We need the upright fin of a small flying wing, 3,000 a year. It keeps the aircraft straight and stands on a lift-off hatch of moulded foam.

Datum: the hatch's flat underside, at the fin's front end. The fin's line is 211 mm long. Its seat in the hatch is 27.5 mm above the datum in front and falls 6.5° aft. A slot 8 mm wide goes right through the hatch from 81 to 166 mm aft; nothing may hang out below. The hatch is 88 mm wide in front but only 30 over the last 12 mm. A flat plate, 1.5 mm thick, crosses the fin level at 69 mm height, from 133 to 181 mm aft, and goes in from the side. Nothing may stand higher than 93 mm.

Air loads it sideways with up to 5 N. People will lift the hatch by it.

The fin is solid foam. Like its hatch, it is of expanded polypropylene, so both take the same contact cement and a knock bends it without breaking. It is steam moulded and parted down its middle, since both sides taper away from that plane.

Height is limited, so the area comes from length: the top climbs from the front to 93 mm above the datum. The foot flares to 25 mm wide for glue area, then draws in to a neck of 13 mm at most and about 5 mm at the top. At the rear end it is 22 mm wide and stays on the hatch.

A tongue 8 mm thick and 85 long fills the slot and ends 0.5 mm above the hatch's underside. With 5 N acting 45 mm above the foot, it sees 225 / (85 × 8² / 6) = 0.25 MPa, even if the glued foot carries nothing. A slot of 48 × 1.5 mm right through takes the plate. The rear top corner is cut off by 6 × 11 mm.

CAD program (FreeCAD, mm):

```python
"""Fin. y points aft and z up; the brief's datum, on the hatch's underside at the fin's front end, lies at (0, 69, 60)."""

import math
import FreeCAD as App
import Part
from FreeCAD import Vector

TAIL_Y = 280
SILL_Z = 60
FIN = [(69, 93, 2.5, 2, 1.5), (100, 103, 7, 4, 2), (140, 118, 11, 5.5, 2.5), (195, 140, 12.5, 6.5, 2.7), (235, 150, 12.5, 5.5, 2.7),
       (265, 153, 11.5, 4, 2.5), (TAIL_Y, 153, 11, 3.2, 2.3)]
FIN_FOOT_Z, FIN_SLOPE, FIN_CORNER = 87.5, 6.5, (6, 11)
FIN_LAND = 2.4  # the foot's edge, sunk in the hatch
FIN_TONGUE_Y, FIN_TONGUE_T = (150, 235), 8
CROSS_Z = 129
CROSS_T = 1.5
CROSS_Y = (202, 250)


def tan(angle):
    return math.tan(math.radians(angle))


def faired(rows, count):
    """Rows at even steps, on curves that pass through the given rows without overshoot."""
    steps = [math.dist(a[:3], b[:3]) for a, b in zip(rows, rows[1:])]
    rates = [[(v - u) / h for u, v in zip(a, b)] for a, b, h in zip(rows, rows[1:], steps)]
    slopes = [rates[0], *([2 * p * q / (p + q) if p * q > 0 else 0 for p, q in zip(a, b)] for a, b in zip(rates, rates[1:])), rates[-1]]
    out = []
    for i in range(count):
        run, k = i * sum(steps) / (count - 1), 0
        while k < len(steps) - 1 and run > steps[k]:
            run, k = run - steps[k], k + 1
        t, h = run / steps[k], steps[k]
        out.append([(1 + 2 * t) * (1 - t) ** 2 * a + t * (1 - t) ** 2 * h * p + t * t * (3 - 2 * t) * b + t * t * (t - 1) * h * q
                    for a, b, p, q in zip(rows[k], rows[k + 1], slopes[k], slopes[k + 1])])
    return out


def spacing(points):
    out = [0.0]
    for a, b in zip(points, points[1:]):
        out.append(out[-1] + a.distanceToPoint(b))
    return out


def closed(points, parameters):
    """A spline through the points, shut by a straight line."""
    spline = Part.BSplineCurve()
    spline.interpolate(Points=points, Parameters=parameters)
    return Part.Wire([spline.toShape(), Part.makeLine(points[-1], points[0])])


def block(xs, ys, zs):
    """A box between limits."""
    return Part.makeBox(xs[1] - xs[0], ys[1] - ys[0], zs[1] - zs[0], Vector(xs[0], ys[0], zs[0]))


def fin_foot_z(y):
    return FIN_FOOT_Z - (y - FIN[0][0]) * tan(FIN_SLOPE)


def fin_points(y, top, foot, neck, tip):
    base, flare = fin_foot_z(y) + FIN_LAND, foot - neck
    side = [(foot - 0.15 * flare, 0), (neck + 0.5 * flare, 0.06), (neck + 0.18 * flare, 0.15), (neck, 0.28),
            ((neck + tip) / 2, 0.6), (tip + 0.08 * (neck - tip), 0.87), (0.8 * tip, 0.975)]
    half = [(foot, fin_foot_z(y)), *[(x, base + h * (top - base)) for x, h in side]]
    return [Vector(x, y, z) for x, z in [*half, (0, top), *[(-x, z) for x, z in reversed(half)]]]


def fin_body():
    steps = spacing(fin_points(*FIN[3]))
    solid, ruled, periodic, max_degree = True, False, False, 8
    return Part.makeLoft([closed(fin_points(*row), steps) for row in faired(FIN, 18)], solid, ruled, periodic, max_degree)


def make_fin():
    top, (run, drop) = FIN[-1][1], FIN_CORNER
    corner = [(TAIL_Y - 2 * run, top + drop), (TAIL_Y + run, top - 2 * drop), (TAIL_Y + run, top + drop)]
    profile = Part.makePolygon([Vector(-10, y, z) for y, z in [*corner, corner[0]]])
    fin = fin_body().cut(Part.Face(profile).extrude(Vector(20, 0, 0)))
    fin = fin.fuse(block((-FIN_TONGUE_T / 2, FIN_TONGUE_T / 2), FIN_TONGUE_Y, (SILL_Z + 0.5, fin_foot_z(FIN_TONGUE_Y[0]) + 1)))
    return fin.cut(block((-20, 20), CROSS_Y, (CROSS_Z - CROSS_T / 2, CROSS_Z + CROSS_T / 2)))


result = make_fin()
Part.show(result)
```
